The moving column of a measuring machine wears a cover that is open at the back. Fitters need a panel there that comes off, to reach the cables. It moves with the bridge, so keep it light. 150 a year, painted.

Datum: the cover's lower right rear corner, outside, seen from the front. The opening is 686 high. The cover is 280 wide outside at the foot and 177 at the top; the right side is upright and the left one leans. Its sides are 2 mm sheet and end at the rear plane.

Each side has three 4.5 mm holes for M4 screws, 15 mm ahead of the rear edge and 64, 344 and 624 above the foot. Screws go in from outside, and nobody can hold a nut inside. Cables come to within 30 mm of the rear plane.

The panel is a shallow tray of 2 mm 5052 aluminium, laser cut and bent twice. Its back lies flush with the cover's rear edges. Two flanges reach forward 26 mm inside the cover's sides, which hides the sheet edges and stops 4 mm short of the cables.

The left flange follows the lean, 103 mm over 686, so its bend line is slanted and the back tapers from 276 to 173 mm. The bends have 2 mm inside radius, equal to the sheet.

M4 clinch nuts sit in 5.4 mm holes in the flanges, in line with the cover's holes. The screws can then be driven from outside with nothing to hold within. Three a side also keep the long flange against the cover. The threads are masked when the panel is powder coated.

The model, in CadQuery:

```python
"""Column rear panel. The brief's datum lies at (137, 260, 56); x runs to the right, y to the rear and z up."""

import cadquery as cq

CLINCH = {3: (4.2, 6.3, 1.5), 4: (5.4, 7.9, 2), 5: (6.4, 8.7, 2)}  # self-clinching nuts: hole, body, height
CLINCH_HOLE = {d: sizes[0] for d, sizes in CLINCH.items()}
COVER_T = 2
COVER_Z = (56, 742)
COVER_LEFT = (-143, -40)
COVER_RIGHT = 137
COVER_REAR = 260
COVER_SCREW_Z = (120, 400, 680)
COVER_FLANGE = 26


def along(pair, z, zs):
    """A size that runs straight from the first of a pair at the foot to the second at the top."""
    return pair[0] + (pair[1] - pair[0]) * (z - zs[0]) / (zs[1] - zs[0])


COVER_LEAN = cq.Vector(COVER_Z[0] - COVER_Z[1], 0, COVER_LEFT[1] - COVER_LEFT[0]).normalized()  # square to the left wall, outward
COVER_SEAM_Y = COVER_REAR - COVER_FLANGE / 2 - 2
COVER_LEFT_SCREWS = [(along(COVER_LEFT, z, COVER_Z), COVER_SEAM_Y, z) for z in COVER_SCREW_Z]
COVER_RIGHT_SCREWS = [(COVER_SEAM_Y, z) for z in COVER_SCREW_Z]  # y, z


def column_skin(depth, radius):
    """Three sides of the column's covers and the two rounded corners between them."""
    (low, high), shift = COVER_Z, depth / -COVER_LEAN.x
    form = (
        cq.Workplane("XZ", origin=(0, COVER_REAR, 0))
        .polyline([
            (COVER_LEFT[0] + shift, low),
            (COVER_RIGHT - depth, low),
            (COVER_RIGHT - depth, high),
            (COVER_LEFT[1] + shift, high),
        ])
        .close()
        .extrude(COVER_FLANGE)
        .faces(">Y")
        .edges("not |X")
        .fillet(radius)
    )
    return form.faces("not (|Z or <Y)").vals()


walls = [face.thicken(-COVER_T) for face in column_skin(COVER_T, 2 * COVER_T)]
panel = cq.Workplane(obj=walls[0].fuse(*walls[1:]).clean())

panel = panel.cut(
    cq.Workplane("YZ", origin=(COVER_RIGHT, 0, 0))
    .pushPoints(COVER_RIGHT_SCREWS)
    .circle(CLINCH_HOLE[4] / 2)
    .extrude(-2 * COVER_T)
)
for point in COVER_LEFT_SCREWS:
    panel = panel.cut(
        cq.Workplane(cq.Plane(origin=point, xDir=(0, 1, 0), normal=-COVER_LEAN))
        .circle(CLINCH_HOLE[4] / 2)
        .extrude(2 * COVER_T)
    )

result = panel
```
